- One of two side arms that join a tow handle to the front bar of a pair of skates.
- Datum: the handle's pivot; x toward the bar, z up.
- Pivot: an M12 bolt through both arms. The arms' middles are 96 mm apart.
- Bar end: a steel jaw bent from 4 mm flat, 39 mm across, round at the top and open below. Its centre is at (197, -18). It must still drop over the bar from above.
- Between the arms: a steel plate from x = 20 to 140, z = -18 to -28, with a castor under it.
- Load: a 500 N pull, plus 150 N sideways on a grip 1,390 mm away. That makes up to 2.4 kN along one arm.
- 400 a year, for indoor use.

Pivot, plate and jaw all meet the arm in one plane, so it is a flat S355 plate with the others welded to it. Laser cutting gives the bolt hole and the jaw's seat in one go, and both arms come out alike, which keeps the pivot square.

The outline is pulled taut round three points: 18 mm radius at the pivot, a corner 3 mm below the plate's front edge for its weld, and 27 mm radius round the jaw. The seat is a 39.3 mm slot, open below, so the finished hitch still drops over the bar. On the far side the arm ends 10 mm below the jaw's centre.

The weakest place is the 7.35 mm hook over the jaw. Alone it would yield, at 2.4 kN x 23 mm on 90 mm³. It holds only with the jaw's 4 mm flat welded to it, so that weld is to be proof-loaded. The 10 mm thickness gives the weld a broad edge.

It is tumbled before welding and coated with the hitch.

CAD program (CadQuery, mm):

```python
"""Hitch arm. Its origin is the handle's pivot; x runs toward the bar, y is up (the brief's z), and z runs through the thickness."""

import math
import cadquery as cq

WELD_PLAY = 0.3
TRAIN_AT = (46, 652)
FOLLOWER_W = 286
SLEEVE_TUBE = (40, 4.5)
BAR_TUBE = (30, 3)
SLEEVE_Z = 137
SLEEVE_Y = (FOLLOWER_W + SLEEVE_TUBE[0]) / 2
BAR_PLAY = (SLEEVE_TUBE[0] - 2 * SLEEVE_TUBE[1] - BAR_TUBE[0]) / 2
BAR_Z = SLEEVE_Z + BAR_PLAY
PIVOT_Y = 292
PIVOT_Z = 155
ARM_T = 10
ARM_NOSE_R = 18
ARM_EYE_R = 27
JAW_T = 4
JAW_PLAY = 0.5
ARM_HOOK = 10
JAW_R = BAR_TUBE[0] / 2 + JAW_PLAY
HITCH_EYE = (TRAIN_AT[1] - SLEEVE_Y - PIVOT_Y, BAR_Z - JAW_PLAY - PIVOT_Z)  # from the pivot
WEB_FROM = 20
WEB_DOWN = 18
WEB_T = 10
PIVOT_HOLE = 12.3


def hull_outline(circles):
    """The taut outline round (x, y, radius) circles, listed anticlockwise; radius 0 is a corner."""
    ways = []
    for (x0, y0, r0), (x1, y1, r1) in zip(circles, circles[1:] + circles[:1]):
        ways.append(math.atan2(y1 - y0, x1 - x0) - math.acos((r0 - r1) / math.hypot(x1 - x0, y1 - y0)))

    def spot(circle, way):
        return circle[0] + circle[2] * math.cos(way), circle[1] + circle[2] * math.sin(way)

    outline = cq.Workplane("XY").moveTo(*spot(circles[0], ways[-1]))
    for k, circle in enumerate(circles):
        if circle[2]:
            sweep_angle = (ways[k] - ways[k - 1]) % (2 * math.pi)
            outline = outline.threePointArc(spot(circle, ways[k] - sweep_angle / 2), spot(circle, ways[k]))
        outline = outline.lineTo(*spot(circles[(k + 1) % len(circles)], ways[k]))
    return outline.close()


arm = (
    hull_outline([(0, 0, ARM_NOSE_R), (WEB_FROM, -WEB_DOWN - WEB_T - 3, 0), (*HITCH_EYE, ARM_EYE_R)])
    .extrude(ARM_T)
    .faces(">Z")
    .workplane(origin=(0, 0, 0))
    .hole(PIVOT_HOLE)
)

jaw_w = 2 * (JAW_R + JAW_T) + WELD_PLAY
jaw_slot = (
    cq.Workplane("XY")
    .center(HITCH_EYE[0], HITCH_EYE[1] - ARM_EYE_R)
    .slot2D(2 * ARM_EYE_R + jaw_w, jaw_w, 90)
    .extrude(ARM_T)
)
hook_end = (
    cq.Workplane("XY")
    .center(HITCH_EYE[0], HITCH_EYE[1] - ARM_HOOK - ARM_EYE_R)
    .rect(ARM_EYE_R, ARM_EYE_R, centered=False)
    .extrude(ARM_T)
)

result = arm.cut(jaw_slot).cut(hook_end)
```
